Each bottom roller of a crawler track turns on a fixed shaft in an oil bath that must last without topping up, and on a ledge one roller bears 66 kN. Measured from the roller's middle, two bronze bushes of 40 mm bore sit between 16.25 and 51.75 on either side, pressed into 48 mm seats after the shaft is in, and their inner ends take side thrust with 0.5 mm of play in all; face seals that need oil lie round 68. End collars with a 35 mm bore hold the shaft from 79 to 135, are bolted to the frame at 118, and are each locked by a level 8 mm cross pin, its axis 17.5 mm under the shaft's and 13 mm from the end, and sealed by an O-ring of 3 mm cord. The chassis takes 22, so 880 a year.

Bending sets the material. Each bush loads the shaft with 33 kN, 84 mm inside the bolts: 2.8 kN m, or about 455 MPa in the 40 mm journal. Tempered 42CrMo4 yields above 650; plain S355 would bend.

The shaft is turned, 270 mm long. A collar in the middle, 47 × 32 mm, takes the thrust between the bushes, and at 47 it still passes the 48 mm seats. The journals are turned to 39.82 for an oil film, the ends to 34.96 as a slip fit, each with an O-ring groove 20 mm from the shoulder.

A 14.5 mm way runs right through, with an M16 × 1.5 plug thread at both ends, so air leaves at one end while oil enters at the other. Three 4 mm cross holes feed the middle and both seals. They open at the side, where bending is least. A half-round groove near each end takes the lock pin.

The model, in build123d:

```python
"""Roller shaft; z runs along it from the roller's middle, and x points up."""

import math
from build123d import *

SLIP = 0.04  # play of the shaft in its end collars
BUSH_PLAY = 0.18  # of a shaft in its bronze bush as turned; pressing the bush in leaves 0.1
PLUG_D = 16
PLUG_PITCH = 1.5
PLUG_TAP = 13
ROLLER_HALF_W = 68
JOURNAL_D, SHAFT_END_D, THRUST_D, THRUST_W = 40, 35, 47, 32
SEAL_POCKET = 10
SEAL_GAP = 1
OIL_WAY_D = PLUG_D - PLUG_PITCH
CROSS_HOLE_D = 4
SHAFT_GLAND_DEPTH = 2.3
SHAFT_GLAND_W = 4.15
SHAFT_GLAND_AT = 20
LOCK_GROOVE_D, LOCK_PIN_AT = 8.1, 13  # the pin lies half in a groove, so far from a shaft's end, and clocks the collar
COLLAR_L = 66
COLLAR_U = ROLLER_HALF_W + SEAL_GAP


def outline(corners, plane=Plane.XY):
    """A polygon of corners (x, y) or (x, y, radius)."""
    with BuildSketch() as sketch:
        Polygon(*[c[:2] for c in corners], align=None)
        for x, y, radius in (c for c in corners if len(c) > 2):
            fillet(sketch.vertices().sort_by_distance((x, y, 0))[0], radius)
    face = sketch.face()
    return plane * (face if face.normal_at().Z > 0 else -face)


def chamfered(corners):
    """The points of a turned outline of corners (r, z) or (r, z, chamfer)."""
    points = []
    for k, corner in enumerate(corners):
        if len(corner) == 2:
            points.append(corner)
            continue
        for other in (corners[k - 1], corners[(k + 1) % len(corners)]):
            share = corner[2] / math.dist(corner[:2], other[:2])
            points.append(tuple(a + share * (b - a) for a, b in zip(corner[:2], other[:2])))
    return points


def half_section(corners):
    return outline(chamfered(corners), Plane.XZ)


def both_ends(corners):
    """An outline given for z > 0, completed by its mirror image."""
    return corners + [(r, -z, *rest) for r, z, *rest in reversed(corners)]


def ring(outside, bore, start, end):
    with BuildPart() as part:
        revolve(half_section([(bore / 2, start), (outside / 2, start), (outside / 2, end), (bore / 2, end)]), Axis.Z)
    return part.part


def shaft_end(journal, seat, shoulder, end):
    """From the end of a journal over the seat for a collar, with the gland of its O-ring."""
    r, root, gland = (seat - SLIP) / 2, seat / 2 - SHAFT_GLAND_DEPTH, shoulder + SHAFT_GLAND_AT
    return [((journal - BUSH_PLAY) / 2, shoulder, 1), (r, shoulder), (r, gland), (root, gland), (root, gland + SHAFT_GLAND_W), (r, gland + SHAFT_GLAND_W), (r, end, 1), (0, end)]


ROLLER_SHAFT_END = COLLAR_U + COLLAR_L
ROLLER_SHAFT = both_ends([(THRUST_D / 2, THRUST_W / 2), ((JOURNAL_D - BUSH_PLAY) / 2, THRUST_W / 2), *shaft_end(JOURNAL_D, SHAFT_END_D, COLLAR_U + SEAL_POCKET, ROLLER_SHAFT_END)])
ROLLER_OUTLETS = (-ROLLER_HALF_W, 0, ROLLER_HALF_W)  # into the oil room and both face seals
corners = ROLLER_SHAFT
seat = SHAFT_END_D
ends = (-ROLLER_SHAFT_END, ROLLER_SHAFT_END)
outlets = ROLLER_OUTLETS

with BuildPart() as shaft:
    revolve(half_section(corners), Axis.Z)
    Hole(OIL_WAY_D / 2)
    for end in ends:
        way = math.copysign(1, end)
        add(ring(PLUG_D, 0, end - way * PLUG_TAP, end), mode=Mode.SUBTRACT)
        with Locations((-seat / 2, 0, end - way * LOCK_PIN_AT)):
            Cylinder(LOCK_GROOVE_D / 2, seat, rotation=(90, 0, 0), mode=Mode.SUBTRACT)
    with BuildSketch(Plane.XZ):  # cross holes, where the shaft is least bent
        with Locations(*[(0, z) for z in outlets]):
            Circle(CROSS_HOLE_D / 2)
    extrude(amount=-seat, mode=Mode.SUBTRACT)

result = shaft.part
```
